Between a hot copper jaw and the steel base under it there is a 15 mm gap, to be filled by five identical pieces stacked flat. They keep the heat in the jaw and carry the sealing force.

The jaw is 206 x 24 mm and reaches 250 °C. Taking its centre as datum, 5 mm shoulder screws pass through the stack at (±58, ±7.5) mm, and 4 mm dowels at (-23.5, 0) and (80, 0). The base stays cool while the jaw grows, so the screws shift up to 0.32 mm lengthwise. Screw heads on the base begin 13 mm either side of the centre line.

Load: 853 N from the press plus 560 N from the jaw's springs, always squeezing. The height mustn't settle with time. 1,500 pieces a year.

Heat and steady pressure together rule out most plastics, which creep. Rigid mica board stands 500 °C. The load is mild: 1,413 N over about 4,770 mm² under the jaw is 0.30 MPa.

Each piece is 3 mm thick, so five make the 15 mm. At 206 x 25 mm it supports the jaw along its whole length, stands out 0.5 mm on each side and still clears the screw heads by 0.5 mm.

All six holes are 6 mm. That leaves 0.5 mm round the shoulder screws, more than their 0.32 mm of travel, and 1 mm round the dowels, so the board locates nothing. One that lies against a screw may be pushed along by up to 0.32 mm as the jaw heats, and the other holes leave room for that. Plain holes and square corners suit laser cutting from board sanded to thickness. The pieces need no fixing, as the jaw's screws clamp them.

CAD program (CadQuery, mm):

```python
"""Lower insulator."""

import cadquery as cq

SIDES = (-1, 1)
JAW_L = 206
MICA_T = 3
LOWER_MICA_W = 25
JAW_SCREW_X, JAW_SCREW_Y = 58, 7.5  # the jaw's shoulder screws, from its centre
JAW_SPOTS = [(i * JAW_SCREW_X, j * JAW_SCREW_Y) for i in SIDES for j in SIDES]
GROWTH_HOLE = 6
DOWEL_SPOTS = [(-23.5, 0), (80, 0)]
length = JAW_L
width = LOWER_MICA_W
spots = JAW_SPOTS + DOWEL_SPOTS

result = (
    cq.Workplane("XY")
    .rect(length, width)
    .pushPoints(spots)
    .circle(GROWTH_HOLE / 2)
    .extrude(MICA_T)
)
```
